All cables and air lines of a robot's outer arm arrive at one panel, which must stay in place when the plastic cover is lifted off. Datum: elbow axis, z = 0 on the arm plate's top, x forward.

- Supports: the arm plate's rear edge at x −34, the floor of a notch 66 mm wide, with M4 threads at y ±20, z −4.5; a post's top at z 141, reaching x 44 to 64, with M3 threads at (60.5, ±9).
- The cover rests on the panel at z 144, with M3 screws at (−22, ±29) and (46, ±29).
- Fittings, upright: M25 conduit gland at (24, 0); three M10 air unions at x −22, y 0 and ±15; a 15-pin D-sub at x −6, lying across, its M3 posts 33.3 mm apart.
- A cable clamp below: M4 screws at (26, −25) and (35, −25).
- Earthed through its screws.
- A 100 N pull on the conduit must not bend it.
- Cover inside: 72 mm wide. 1,000 a year.

The panel needs a deck at z 141 to 144 and a way down to the arm's rear edge. One strip of 3 mm DC01 sheet with a single bend gives both. The outline, the gland's hole and the socket's window are laser-cut in the flat. The air unions' holes end only 3.8 mm from the start of the bend, where 3 mm sheet wants about 6 mm, and cut to size they would be pulled out of round. So they are cut to 6 mm in the flat, which leaves 6 mm to the bend, and drilled out to 10.4 mm after bending.

The deck is 68 mm wide, enough for the cover's screws at ±29 mm, and the leg is 56 mm. Deck and leg are held at both ends, about 95 mm apart. With 100 N at the gland the bending moment is about 2.2 N m. Beside the gland's 25.4 mm hole and a clamp screw, some 39 mm of width remain: about 40 MPa, well below yield.

The threads for cover, socket and clamp are tapped straight into the sheet. The two holes over the post would leave only 1.3 mm to the front edge, so they are slots open to it.

The leg's holes are 5 mm for M4, which allows for the bend straying. Toothed washers there bite through the paint and earth the bracket.

CAD program (FreeCAD, mm):

```python
"""Harness bracket."""

import math

import FreeCAD as App
import Part
from FreeCAD import Vector


def pairs(xs, y):
    return [(x, side * y) for x in xs for side in (-1, 1)]


def oblong(x0, x1, width, r0=0, r1=None):
    """Corners (x, y, radius) of a rectangle about the x axis; r0 at x0, r1 at x1."""
    r1 = r0 if r1 is None else r1
    return [(x0, -width / 2, r0), (x1, -width / 2, r1), (x1, width / 2, r1), (x0, width / 2, r0)]


CLEAR = {3: 3.4, 4: 4.5, 5: 5.5, 8: 9}
PANEL_T = 3
GLAND_HOLE = 25.4
AIR_HOLE = 10.4  # finished size: cut to 6 in the flat, drilled out after bending
AIR_YS = (-15, 0, 15)
DSUB_CUT = (28.5, 11.7)
DSUB_PITCH = 33.3
COVER_WALL = 3
STEP_H = 147
DECK_SCREWS = pairs((-22, 46), 29)
BRACKET_T, BRACKET_R, BRACKET_REAR, BRACKET_FRONT, BRACKET_LOW = PANEL_T, 3, -37, 63.5, -12
BRACKET_W, BRACKET_LEG_W, BRACKET_WIDENS = 68, 56, -28
BRACKET_TOP = STEP_H - COVER_WALL
LEG_SCREWS, LEG_HOLE = [(y, -4.5) for y in (-20, 20)], 5  # toothed washers under them earth the bracket
GLAND_X, ARM_DSUB_X, ARM_AIR_X = 24, -6, -22
ANGLE_YS = (18, 32)
ANGLE_SCREWS = [(x, sum(ANGLE_YS) / 2) for x in (2, 11)]
SCREW_X = 85
SUPPORT_W = 42
STAND_T, STAND_H = 20, BRACKET_TOP - BRACKET_T
STAND_X = SCREW_X - SUPPORT_W / 2 - STAND_T / 2
STAND_TOP_SCREWS = pairs([6.5], 9)


def moved(spots, x=0, y=0):
    return [(a + x, b + y) for a, b in spots]


def above(z, spots):
    """Places on a face that looks up."""
    return [Vector(x, y, z) for x, y in spots]


def behind(x, spots):
    return [Vector(x, y, z) for y, z in spots]


def holes(places, d, depth, direction=Vector(0, 0, -1)):
    return [Part.makeCylinder(d / 2, depth, place, direction) for place in places]


def outline(corners):
    """A face in XY through square corners (x, y, radius)."""
    points = [Vector(x, y, 0) for x, y, _ in corners]
    starts, ends, arcs = [], [], []
    for i, (x, y, radius) in enumerate(corners):
        p = points[i]
        u = (points[i - 1] - p).normalize()
        v = (points[(i + 1) % len(points)] - p).normalize()
        starts.append(p + u * radius)
        ends.append(p + v * radius)
        if radius:
            middle = p + (u + v) * (radius * (1 - math.sqrt(0.5)))
            arcs.append(Part.Arc(starts[i], middle, ends[i]).toShape())
        else:
            arcs.append(None)
    edges = []
    for i, arc in enumerate(arcs):
        edges.append(Part.LineSegment(ends[i - 1], starts[i]).toShape())
        if arc:
            edges.append(arc)
    return Part.Face(Part.Wire(edges))


ARM_DSUB_SCREWS = pairs([ARM_DSUB_X], DSUB_PITCH / 2)
ARM_ANGLE_SCREWS = [(GLAND_X + x, -y) for x, y in ANGLE_SCREWS]

side = [(BRACKET_REAR, BRACKET_LOW, 0), (BRACKET_REAR + BRACKET_T, BRACKET_LOW, 0), (BRACKET_REAR + BRACKET_T, STAND_H, BRACKET_R),
        (BRACKET_FRONT, STAND_H, 0), (BRACKET_FRONT, BRACKET_TOP, 0), (BRACKET_REAR, BRACKET_TOP, BRACKET_R + BRACKET_T)]
profile = outline(side)
profile.rotate(Vector(0, 0, 0), Vector(1, 0, 0), 90)
profile.translate(Vector(0, BRACKET_LEG_W / 2, 0))
bracket = profile.extrude(Vector(0, -BRACKET_LEG_W, 0))

arm = outline(oblong(BRACKET_WIDENS, BRACKET_FRONT, BRACKET_W, BRACKET_R))
arm.translate(Vector(0, 0, STAND_H))
bracket = bracket.fuse(arm.extrude(Vector(0, 0, BRACKET_T))).removeSplitter()

cuts = holes(above(BRACKET_TOP, [(GLAND_X, 0)]), GLAND_HOLE, BRACKET_T)
cuts += holes(above(BRACKET_TOP, [(ARM_AIR_X, y) for y in AIR_YS]), AIR_HOLE, BRACKET_T)
cuts += holes(above(BRACKET_TOP, DECK_SCREWS + ARM_DSUB_SCREWS), 3, BRACKET_T)
cuts += holes(above(BRACKET_TOP, ARM_ANGLE_SCREWS), 4, BRACKET_T)
cuts += holes(above(BRACKET_TOP, moved(STAND_TOP_SCREWS, STAND_X)), CLEAR[3], BRACKET_T)
for x, y in moved(STAND_TOP_SCREWS, STAND_X):  # open to the edge
    cuts.append(Part.makeBox(STAND_T, CLEAR[3], BRACKET_T, Vector(x, y - CLEAR[3] / 2, STAND_H)))
cuts += holes(behind(BRACKET_REAR, LEG_SCREWS), LEG_HOLE, BRACKET_T, Vector(1, 0, 0))
dsub_y, dsub_x = DSUB_CUT
cuts.append(Part.makeBox(dsub_x, dsub_y, BRACKET_T, Vector(ARM_DSUB_X - dsub_x / 2, -dsub_y / 2, STAND_H)))
for tool in cuts:
    bracket = bracket.cut(tool)

result = bracket.removeSplitter()
Part.show(result)
```
